- Closes the underside of a pool cleaner and leads dirt from the floor into its suction tube. 30,000 a year.
- Datum: floor; x forward, y left, z up, in mm.
- Frame: underside at z 80, takes No. 10 screws at (−48, −26), (76, 30) and (18, 72).
- Suction tube: Ø37 outside, Ø31.75 bore, upright at (−12, 0), foot at z 24.4.
- Top cover: rim at z 109, x −172 to 153, y −48 to 104; must be centred.
- Passing through the sides at z 90: axles 13 × 14 at x ±128 (right) and −12 (left); Ø28 shaft shields at x 58, with an eye reaching 28 forward on the right, 28 rearward on the left.
- Right side: a lever pivots at x −78, z 62. Its 15 mm finger at x −106 has its underside near z 60, and must be caught after 3° of drop.
- Rear: swivelling jet at (−126, 0, 82), fitted from behind with a 23 × 39 retainer.
- Sun, chlorine, sand; may rest on a step with 40 N.

The pan is seen, scraped and sunlit, so it is injection moulded in ASA with 3 mm walls.

Its underside stands 8 mm off the floor. The mouth is 58 mm wide there and funnels to 32 mm, meeting the tube's bore without a ledge that could catch leaves. Above it a socket 37.4 mm wide and 8 mm deep locates the tube.

Three hollow posts rise to the frame, wide enough inside for screw heads and a driver from below. Openings for axles, shields and lever are notches open at the top, with sides leaning 3°. The two mould halves shut off against each other there, so no side cores are needed. One notch has a ledge that catches the lever's finger. Only the rear window, about 43 × 44 mm, takes a slide.

A lip 2.5 mm high stands above the seam and centres the cover. Two 8 mm holes drain the pan when it is lifted out.

CAD program (CadQuery, mm):

```python
"""Bottom pan."""

import math
from itertools import accumulate
import cadquery as cq

DRAFT = 1
WALL = 3
TYRE_D = 180
AXLE_Z = TYRE_D / 2
WHEELBASE = 256
MID_Y = 28
FRONT_X, REAR_X = WHEELBASE / 2, -WHEELBASE / 2
MODULE = 1
PINION_TEETH = 10
RING_TEETH = 150
GEAR_CENTRES = MODULE * (RING_TEETH - PINION_TEETH) / 2
SHAFT_X = FRONT_X - GEAR_CENTRES
LEFT_X = SHAFT_X - GEAR_CENTRES
FOOT_H = 14
SEAM_Z = 109
LIP_H = 2.5
LIP_IN = 1.6
TAIL_R, NOSE_R, LEFT_R = 16, 20, 22
SEAM = (SEAM_Z, -48, 104, -172, 153, 88, -60)
PAN_LEVELS = [
    (SEAM_Z + LIP_H, -48.1, 104.1, -172.2, 153.2, 88.2, -60.1),
    SEAM,
    (80, -47.2, 103.2, -169, 150, 86, -59),
    (62, -46.7, 102.7, -162, 143, 81, -58),
    (45, -46.2, 102.2, -145, 129, 72, -57),
    (28, -45.5, 101.5, -121, 108, 59, -55),
    (17, -44, 100, -102, 88, 46, -53),
    (11, -40, 96, -88, 72, 36, -51),
    (8, -33, 89, -75, 57, 27, -49),
]
BOTTOM_Z = PAN_LEVELS[-1][0]
MOUTH_D, MOUTH_Z, SOCKET_H = 58, 24, 8
PAN_POSTS = [(-48, -26), (76, 30), (18, 72)]
DRAINS, DRAIN_D = [(-30, 62), (28, 22)], 8
POST_D, WINDOW_HALF, JET_WINDOW, JET_WINDOW_Y = 11.5, 12, (42, 43), -6
DECK_Z = AXLE_Z - FOOT_H / 2
FRAME_HALF = 71
UNDER_DECK = DECK_Z - WALL
SHIELD_D = 28
SHIELD_ARM = 22
SHIELD_EYE_D = 12
PIVOT_X = -78
PIVOT_Z = 62
SWING_RISE = 3
FINGER_X = -106
FINGER_W = 15
FINGER_T = 3.7
SWING_SPRING = dict(wire=0.9, outer=8, active_coils=7, free_length=21.5, fitted_length=16.5)
FINGER_Z = UNDER_DECK - SWING_SPRING["fitted_length"]
TUBE_X = LEFT_X
INLET_D = 31.75
THROAT_D = 37
JET_X = -126
JET_Z = 82
CLEAR_10 = 5.4


def slope(length, degrees=DRAFT):
    """How far a drafted face leans over that length."""
    return length * math.tan(math.radians(degrees))


def belt_normal(a, b):
    """The outward direction, in radians, of the straight that touches circle a and then circle b."""
    return math.atan2(b[1] - a[1], b[0] - a[0]) - math.acos((a[2] - b[2]) / math.dist(a[:2], b[:2]))


def contour(circles, z):
    """A closed wire at height z that runs like a belt, anticlockwise, round circles (x, y, r)."""
    normals = [belt_normal(a, b) for a, b in zip(circles, circles[1:] + circles[:1])]
    on = lambda c, a: (c[0] + c[2] * math.cos(a), c[1] + c[2] * math.sin(a))
    belt = cq.Workplane("XY", origin=(0, 0, z)).moveTo(*on(circles[0], normals[-1]))
    for k, c in enumerate(circles):
        a, b = normals[k - 1], normals[k]
        turn = (b - a) % math.tau
        belt = belt.threePointArc(on(c, a + turn / 2), on(c, b)).lineTo(*on(circles[(k + 1) % len(circles)], b))
    return belt.close()


def corners(level, inset=0):
    """The corner circles of a shell's level, drawn in by inset."""
    _, right, left, tail, nose, left_front, left_rear = level
    rear, front = (tail + TAIL_R, right + TAIL_R, TAIL_R), (nose - NOSE_R, right + NOSE_R, NOSE_R)
    shoulder, heel = (left_front - LEFT_R, left - LEFT_R, LEFT_R), (left_rear + LEFT_R, left - LEFT_R, LEFT_R)
    return [(x, y, r - inset) for x, y, r in (rear, front, shoulder, heel)]


def evenly(levels, count):
    """Levels at even steps, on curves that pass through the given ones and never overshoot them."""
    steps = [math.hypot(b[0] - a[0], 0.6 * max(abs(v - u) for u, v in zip(a[1:7], b[1:7]))) for a, b in zip(levels, levels[1:])]
    rates = [[(v - u) / h for u, v in zip(a, b)] for a, b, h in zip(levels, levels[1:], steps)]
    slopes = [rates[0], *([2 * p * q / (p + q) if p * q > 0 else 0 for p, q in zip(a, b)] for a, b in zip(rates, rates[1:])), rates[-1]]
    starts, out = [0, *accumulate(steps)], []
    for i in range(count):
        s = starts[-1] * i / (count - 1)
        k = max(n for n in range(len(steps)) if starts[n] <= s)
        t, h = (s - starts[k]) / steps[k], steps[k]
        out.append([(1 + 2 * t) * (1 - t) ** 2 * a + t * (1 - t) ** 2 * h * p + t * t * (3 - 2 * t) * b + t * t * (t - 1) * h * q
                    for a, b, p, q in zip(levels[k], levels[k + 1], slopes[k], slopes[k + 1])])
    return out


def shell_sections(levels, wall=0, count=16):
    """The sections of a shell from its rim to its crown; with a wall, those of the room inside, which runs past the rim."""
    rows = evenly(levels, count)
    if wall:
        fine, way = evenly(levels, 800), math.copysign(1, levels[-1][0] - levels[0][0])
        rim, crown = levels[0][0], levels[-1][0]
        for row in rows:
            z = row[0] = rim - way + (row[0] - rim) / (crown - rim) * (crown - rim + way - way * wall)
            near = [f for f in fine if abs(f[0] - z) <= wall + 1e-9] or fine[:1]
            for i, out in zip(range(1, 7), (-1, 1, -1, 1, 1, -1)):
                row[i] = out * (wall + min(out * f[i] - math.sqrt(max(wall**2 - (f[0] - z) ** 2, 0)) for f in near))
        for i in range(1, 7):
            rows[0][i] += 0.1 * (rows[0][i] - rows[1][i])
    return [contour(corners(row, wall), row[0]).val() for row in rows]


def round_feature(points):
    """A round piece about the inlet tube's axis, from the (radius, height) corners of its half section."""
    return cq.Workplane("XZ", origin=(TUBE_X, 0, 0)).polyline(points).close().revolve(360, (0, 0, 0), (0, 1, 0))


def post_cones(bottom_r, top_r, height):
    """A standing cone at each screw post."""
    cone = cq.Solid.makeCone(bottom_r, top_r, height)
    return cq.Workplane("XY").pushPoints(PAN_POSTS).eachpoint(lambda loc: cone.moved(loc))


def notch(x0, x1, floor, top=SEAM_Z + 5):
    """Corners of a window that is open at the top, with the draft of a shut-off."""
    lean = slope(top - floor, 3)
    return [(x0, floor), (x1, floor), (x1 + lean, top), (x0 - lean, top)]


def pan_windows():
    """Openings in the pan's side walls for axles, shields and swing axle, as solids to cut."""
    axle = lambda x: notch(x - WINDOW_HALF + 2, x + WINDOW_HALF - 2, DECK_Z - 1)
    reach, eye, floor = SHIELD_D / 2 + 2, SHIELD_ARM + SHIELD_EYE_D / 2 + 1, AXLE_Z - SHIELD_D / 2 - 2.5
    swing, rear = notch(FINGER_X - FINGER_W / 2 - 3, PIVOT_X + WINDOW_HALF - 1, PIVOT_Z - WINDOW_HALF), axle(REAR_X)
    ledge = FINGER_Z - FINGER_T - slope(PIVOT_X - FINGER_X + FINGER_W / 2, SWING_RISE)  # it stops the swing axle when the wheels are off
    finger = (swing[0][0], ledge)
    stepped = [rear[0], (finger[0] - slope(rear[0][1] - ledge, 3), rear[0][1]), finger, (PIVOT_X - WINDOW_HALF - 1, ledge), (PIVOT_X - WINDOW_HALF, swing[0][1]), *swing[1:3], rear[3]]
    right, left = [axle(FRONT_X), notch(SHAFT_X - reach, SHAFT_X + eye, floor), stepped], [axle(LEFT_X), notch(SHAFT_X - eye, SHAFT_X + reach, floor)]
    return [cq.Workplane("XZ", origin=(0, MID_Y + side * (FRAME_HALF - 10), 0)).polyline(w).close().extrude(-side * 18)
            for side, windows in ((-1, right), (1, left)) for w in windows]


socket, mouth = THROAT_D / 2 + 0.2, MOUTH_D / 2

# the room inside, less the screw posts and the mouth
room = (
    cq.Workplane(obj=cq.Solid.makeLoft(shell_sections(PAN_LEVELS, WALL)))
    .cut(post_cones(POST_D / 2 + 2.4 + slope(UNDER_DECK), POST_D / 2 + 2.4, UNDER_DECK))
    .cut(round_feature([(0, 0), (mouth + 4.2 + BOTTOM_Z * 0.9, 0), (socket + 2.6, MOUTH_Z - 4), (socket + 2.4, MOUTH_Z + SOCKET_H), (0, MOUTH_Z + SOCKET_H)]))
)

inlet = round_feature([
    (0, 0), (mouth + BOTTOM_Z * 1.1, 0), (INLET_D / 2 + 0.5, MOUTH_Z - 4), (INLET_D / 2 + 0.1, MOUTH_Z), (socket, MOUTH_Z),
    (socket + 0.15, MOUTH_Z + SOCKET_H - 0.8), (socket + 1, MOUTH_Z + SOCKET_H + 0.1), (0, MOUTH_Z + SOCKET_H + 0.1),
]).edges(cq.selectors.RadiusNthSelector(1)).fillet(3)

# lip that centres the cover
lip = (
    cq.Workplane("XY", origin=(0, 0, SEAM_Z))
    .rect(2 * WHEELBASE, 2 * WHEELBASE)
    .extrude(2 * LIP_H)
    .cut(contour(corners(SEAM, LIP_IN), SEAM_Z).extrude(2 * LIP_H))
)

# window for the thrust jet
jet_window = (
    cq.Workplane("YZ", origin=(JET_X - 45, JET_WINDOW_Y, JET_Z))
    .placeSketch(cq.Sketch().rect(JET_WINDOW[0] + 1.5, JET_WINDOW[1] + 1.5).vertices().fillet(10))
    .extrude(58, taper=DRAFT)
)

pan = (
    cq.Workplane(obj=cq.Solid.makeLoft(shell_sections(PAN_LEVELS)))
    .cut(room)
    .cut(post_cones(POST_D / 2 + slope(UNDER_DECK), POST_D / 2, UNDER_DECK - WALL))
    .cut(cq.Workplane("XY").pushPoints(PAN_POSTS).circle(CLEAR_10 / 2).extrude(AXLE_Z))
    .cut(inlet)
    .cut(cq.Workplane("XY").pushPoints(DRAINS).circle(DRAIN_D / 2).extrude(BOTTOM_Z + 2 * WALL))
    .cut(lip)
)
for window in pan_windows():
    pan = pan.cut(window)
pan = pan.cut(jet_window)

result = pan
```
